One levelling rod of a picking robot needs a fixed pivot 90 mm behind the back of the head plate, and this part carries it; 150 a year. Measured from the pivot's axis on the plate, two M6 threads lie 21.5 mm above and 21.5 to either side, with two 6 mm dowels at the same height, 10 to either side and standing out 6 mm, while at the far end a sleeve with a 7.96 mm pilot, 3 long, is clamped by an M6 bolt that reaches 21.6 mm in. The rod pulls or pushes with up to 220 N, centred 8.7 mm beyond the sleeve's seat, and an end stop is in the way. Seen from the plate's front it stands below and to the right, passes 6.7 mm from the axis and reaches 50 mm back. Higher than 10.7 above the axis only its lock nut and the end of its shock absorber are left, more than 12 to the right; for the first 20 mm behind the plate they stay more than 18 to the right there, and lower than 15.4.

A 22 mm column straight from plate to pivot would run into the stop, so the post rises above it and comes down again behind it. The column lies 11 to 32 mm above the axis and is 22 wide, about 1 mm clear of the lock nut. Only the last 28 mm reach down, to 10 below the axis.

Any bending tilts the robot's tool, so stiffness decides more than strength. With 220 N the 22 x 21 column bends about 0.033 mm above its foot, at 11 MPa. The rod acts 21.5 mm below the column's middle and so twists it too, which adds 0.006: together about 0.04 mm. Aluminium 6061 is enough, milled from one piece.

The foot is 58 wide and 15 thick, with the screws outside the column and 6.5 mm fillets at its root. The dowels fix the pivot's place. At the end an 8 mm bore, 10 deep, centres the sleeve, and the M6 thread starts below it, where the bolt still has 11.6 mm of grip.

The part in CadQuery (millimetres):

```python
"""Anchor post. From the pivot's axis on the back of the head plate: y up, z rearwards."""

import cadquery as cq


def both_sides(*points):
    return [(side * x, y) for x, y in points for side in (-1, 1)]


MID = 53  # working plane, behind the head's front face
LEAD = 0.5
CLEAR = {3: 3.4, 4: 4.5, 5: 5.5, 6: 6.6, 12: 13}
DOWEL_D = 6
DOWEL_DEPTH = 6
HEAD_T = 20
BUSH_BORE = 8
CRANK_OUT = 57
ANCHOR_POST_L, ANCHOR_POST_W, ANCHOR_POST_Y, ANCHOR_ROOT_R = MID + CRANK_OUT - HEAD_T, 22, (11, 32), 6.5
ANCHOR_FOOT_W, ANCHOR_FOOT_T, ANCHOR_GRIP, ANCHOR_SINK_D = 58, 15, 14, 11
ANCHOR_END_T, ANCHOR_END_DROP, ANCHOR_POST_BORE = 28, 10, 10
ANCHOR_SCREWS, ANCHOR_DOWELS = [both_sides((x, sum(ANCHOR_POST_Y) / 2)) for x in (21.5, 10)]


def face_at(z, side=1):
    """A face that looks along +z or -z. One that looks along -z has its y reversed."""
    return cq.Workplane(cq.Plane(origin=(0, 0, z), xDir=(1, 0, 0), normal=(0, 0, side)))


def seen_from(side, points):
    return [(x, side * y) for x, y in points]


def seat(body, diameter, depth, lead=LEAD):
    """A bore with a lead-in."""
    return body.cskHole(diameter, diameter + 2 * lead, 90, depth=depth)


low, high = ANCHOR_POST_Y

# Foot and column
foot = cq.Workplane(origin=(0, low, 0)).box(
    ANCHOR_FOOT_W, high - low, ANCHOR_FOOT_T, centered=(True, False, False)
)
column = cq.Workplane(origin=(0, low, 0)).box(
    ANCHOR_POST_W, high - low, ANCHOR_POST_L, centered=(True, False, False)
)
post = (
    foot.union(column)
    .edges("|Y")
    .edges(
        cq.selectors.BoxSelector(
            (-ANCHOR_POST_W / 2 - 1, low, ANCHOR_FOOT_T - 1),
            (ANCHOR_POST_W / 2 + 1, high, ANCHOR_FOOT_T + 1),
        )
    )
    .fillet(ANCHOR_ROOT_R)
)

end = cq.Workplane(origin=(0, -ANCHOR_END_DROP, ANCHOR_POST_L - ANCHOR_END_T)).box(
    ANCHOR_POST_W, low + ANCHOR_END_DROP, ANCHOR_END_T, centered=(True, False, False)
)
post = post.union(end)

post = post.copyWorkplane(face_at(ANCHOR_POST_L)).pushPoints([(0, 0)]).hole(6, ANCHOR_END_T)
post = seat(post.pushPoints([(0, 0)]), BUSH_BORE, ANCHOR_POST_BORE)
post = post.pushPoints(ANCHOR_SCREWS).cboreHole(CLEAR[6], ANCHOR_SINK_D, ANCHOR_POST_L - ANCHOR_GRIP)

post = post.copyWorkplane(face_at(0, -1)).pushPoints(seen_from(-1, ANCHOR_DOWELS))
post = seat(post, DOWEL_D, DOWEL_DEPTH + 1, 0.3)

result = post
```
